Please design the front window of a robot vacuum's bumper. Behind it sits an obstacle sensor: a camera in the middle and a line laser 23 mm to each side, all 50 mm above the floor. The window must pass their infrared light and hide them from view.

It closes a rebate in the bumper, 80.3 mm wide and from 34.35 to 69.15 mm above the floor, with 3.15 mm corners. Its ledge lies 1.2 mm under the cone of the bumper's wall and is about 2.4 mm wide all round; the wall next to it is sunk by 0.5 mm. The wall is a cone about the robot's middle, with a radius of 168 mm at 16 mm height, leaning in 2.5 degrees.

A lip lower on the bumper, at radius 170, should meet furniture before the window does. Owners wipe it with a damp cloth. 60,000 a year.

Polycarbonate can be dyed dark and still pass infrared, and it doesn't shatter if something overhangs the lip and strikes it. It is moulded to the cone's curve, with a parting face curved the same way, so it lies on the ledge without being bent.

The pane is 80 x 34.5 mm, which leaves 0.15 mm all round in the rebate. It is 1.5 mm thick: 1.2 lies under the wall's cone and 0.3 stands proud of it. There are no holes or clips; the ledge gives a continuous face to bond to and keeps dust out.

A field 25 x 21 mm in front of the camera is raised by another 0.8 mm. At the field's lower edge the wall's radius is 167.1, so the field reaches 168.2, still 1.8 mm behind the lip. The gate is at the lower edge, away from all three light paths.

The model, in build123d:

```python
"""Nose window."""

import math
from build123d import *

R_FOOT, Z_FOOT = 168, 16  # the side wall at its lower edge
LEAN = 2.5  # the side wall leans in
DRAFT = 0.6
NOSE_WINDOW = (0, -40, 40, 34.5, 69, 3)  # the way it faces; from and to, across; from z, to z; corner
REBATE = 1.2


def tan(degrees):
    return math.tan(math.radians(degrees))


def polar(r, degrees, centre=(0, 0)):
    return centre[0] + r * math.cos(math.radians(degrees)), centre[1] + r * math.sin(math.radians(degrees))


def skin(z):
    """Radius of the side wall at that height."""
    return R_FOOT - (z - Z_FOOT) * tan(LEAN)


KEEP = Mode.INTERSECT


def outline(points, inset=0.0):
    """A face through corners (x, y) or (x, y, radius), drawn in by inset."""
    corners = [Vector(p[0], p[1]) for p in points]
    hand = math.copysign(1, sum(a.cross(b).Z for a, b in zip(corners, corners[1:] + corners[:1])))
    ends = []
    for k, corner in enumerate(corners):
        come, go = (corner - corners[k - 1]).normalized(), (corners[(k + 1) % len(corners)] - corner).normalized()
        turn = math.atan2(come.cross(go).Z, come.dot(go)) * hand
        inward = Vector(-(come + go).Y, (come + go).X).normalized() * hand
        corner = corner + inward * (inset / math.cos(turn / 2))
        r = max(points[k][2] - math.copysign(1, turn) * inset, 0.2) if len(points[k]) > 2 and points[k][2] else 0
        back = r * abs(math.tan(turn / 2))
        ends.append((corner - come * back, corner + inward * math.copysign(r / math.cos(turn / 2) - r, turn), corner + go * back))
    edges = []
    for (start, middle, end), after in zip(ends, ends[1:] + ends[:1]):
        if (end - start).length > 1e-6:
            edges.append(Edge.make_three_point_arc(start, middle, end))
        edges.append(Edge.make_line(end, after[0]))
    return Face(Wire(edges))


def drafted(face_of, shape, z0, z1, draft, on, inset):
    """Extrusion from z0 to z1 that narrows toward z1."""
    ends = [on.offset(z) * face_of(shape, inset + d) for z, d in ((z0, 0), (z1, abs(z1 - z0) * tan(draft)))]
    if not draft:
        return Solid.extrude(ends[0], on.z_dir * (z1 - z0))
    return Solid.make_loft([f.outer_wire() for f in ends], ruled=True)


def prism(points, z0, z1, draft=DRAFT, on=Plane.XY, inset=0.0):
    return drafted(outline, points, z0, z1, draft, on, inset)


def slab(x0, x1, y0, y1, z0, z1, r=0, draft=DRAFT, on=Plane.XY, inset=0.0):
    return prism([(x0, y0, r), (x1, y0, r), (x1, y1, r), (x0, y1, r)], z0, z1, draft, on, inset)


def turned(profile, centre=(0, 0), start=180, arc=360):
    """Revolves corners (r, z) or (r, z, radius) about an upright axis."""
    return Pos(*centre) * Rot(0, 0, start) * Solid.revolve(Plane.XZ * outline(profile), arc, Axis.Z)


def drum(z0, z1, under=0.0):
    """What lies inside the side wall's face, or so far under it."""
    return turned([(0, z0), (skin(z0) - under, z0), (skin(z1) - under, z1), (0, z1)], start=0)


def radial(angle):
    """Plane with x along the rim, y up and z outward."""
    return Plane((0, 0, 0), x_dir=(*polar(1, angle + 90), 0), z_dir=(*polar(1, angle), 0))


def window_frame(window, inset):
    return slab(*window[1:5], 172, 145, r=window[5], draft=0, on=radial(window[0]), inset=inset)


def pane(window):
    with BuildPart() as glass:
        add(turned([(skin(25) - REBATE, 25), (skin(25) + 0.3, 25), (skin(75) + 0.3, 75), (skin(75) - REBATE, 75)], start=window[0] - 30, arc=60))
        add(window_frame(window, 0), mode=KEEP)
    return glass.part


with BuildPart() as window:
    add(pane(NOSE_WINDOW))
    add(slab(-12.5, 12.5, 36, 57, 172, 160, r=3, draft=0, on=radial(0)) & (drum(30, 60, -1.1) - drum(29, 61, 0.5)))

result = window.part
```
